Design the guide that leads carrier tape into its track, at the fixed rail. Datum: the rail's top, at its entry end and inner face. The tape comes down from a reel at about 12 to 31° with a pull of a few newtons, and is up to 0.6 mm thick. Its edge runs on a ledge 1.2 mm below the datum and 3.25 mm deep into the rail.

A 1.52 mm table lies on the rail. It is notched 4.5 mm back from the inner face for the first 25 mm; beyond that the tape must already be under it. M4 threads in the rail lie 20.5 and 30 mm in, 17.5 mm back, under slots in the table.

On 8 mm tape the opposite guide slides in to 0.4 mm from this rail's face. Its flat top is 1.21 mm above the datum, and its lip rises outward at 25°. Pass over it. 120 a year.

Tape rubs here all day, so I choose 304 sheet, 1.21 mm thick, laser-cut, bent and tumbled to take off the sharp edges.

The guide lies on the table, 1.52 mm above the rail, so the opposite guide passes beneath with 0.3 mm to spare on the flat and nearly 0.2 mm at the lip. Its lip rises at the same 25° for that reason, on a 20 mm bend that does not kink the tape. Half a degree between the two lips uses up their gap, and a press brake holds only about one degree. So bend both guides at one setting, try each pair together at 8 mm, and bend this lip up a little if they touch. The last turns of a reel come in up to 6° steeper and run on the lip's tumbled end.

A 3 mm wide tongue bends down through the table's notch. It ends 24.5 mm in, just before the table's edge, with 0.95 mm over the ledge. Tape of 0.6 mm passes, and its edge cannot climb onto the table. Two slots with 3 mm of travel let the guide be lined up with the rail. Set it back by no more than 0.25 mm: beyond that the tongue meets the ledge's back wall and stands on the rail.

CAD program (CadQuery, mm):

```python
"""Rear entry guide. Its z = 0 is the table's top, 1.52 above the brief's datum; x runs in along the rail, and the rail lies toward -y."""

from math import radians, tan
import cadquery as cq

CLEAR = {3: 3.4, 4: 4.5, 5: 5.5, 6: 6.6}

THIN = 1.21
SHEET = 1.52
RAIL_W = 25
SET_BACK = 3  # tables and entry guides are lined up with the rails in slots
ENTRY_HOLES, ENTRY_OUT, ENTRY_RISE = (30, 20.5), 17.5, 25
ENTRY_TONGUE_X, ENTRY_TONGUE_W, ENTRY_TONGUE_DROP = (17.5, 24.5), 3, SHEET + 0.25  # leads the tape's edge under the rear table, and clears 0.6 stock


def folded(line, t, radius, span):
    """A sheet with one bend, along y: line (x, z) is one face, with the given bend radius, and the metal lies to its left."""
    start, corner, end = [cq.Vector(*p) for p in line]
    a, b = (corner - start).normalized(), (end - corner).normalized()
    up = cq.Vector(0, 0, 1)
    across_a, across_b = up.cross(a) * t, up.cross(b) * t
    reach = radius * tan(a.getAngle(b) / 2)
    p, q = corner - a * reach, corner + b * reach
    far_p, far_q = p + across_a, q + across_b
    far_start, far_end = start + across_a, end + across_b
    return (
        cq.Workplane("XZ", origin=(0, span[0], 0))
        .moveTo(start.x, start.y)
        .lineTo(p.x, p.y)
        .tangentArcPoint((q.x, q.y), relative=False)
        .lineTo(end.x, end.y)
        .lineTo(far_end.x, far_end.y)
        .lineTo(far_q.x, far_q.y)
        .tangentArcPoint((far_p.x, far_p.y), relative=False)
        .lineTo(far_start.x, far_start.y)
        .close()
        .extrude(span[0] - span[1])
    )


ramp = (
    folded([(-10, 18 * tan(radians(ENTRY_RISE))), (8, 0), (15, 0)], THIN, 20 + THIN, (-4, RAIL_W))
    .faces("<X")
    .edges("not |Y")
    .fillet(3)
)

slots = (
    cq.Workplane("XY")
    .pushPoints([(x, ENTRY_OUT - SET_BACK / 2) for x in ENTRY_HOLES])
    .slot2D(SET_BACK + CLEAR[4], CLEAR[4], 90)
    .extrude(THIN)
)
plate = (
    cq.Workplane("XY")
    .box(36 - 15, RAIL_W - 5.5, THIN, centered=False)
    .translate((15, 5.5, 0))
    .edges("|Z and >X")
    .fillet(3)
    .cut(slots)
)

tongue = folded(
    [(15, 0), (ENTRY_TONGUE_X[0], 0), (ENTRY_TONGUE_X[1], -ENTRY_TONGUE_DROP)],
    THIN,
    THIN,
    (0, ENTRY_TONGUE_W),
)

result = ramp.union(plate).union(tongue).mirror("XZ")
```
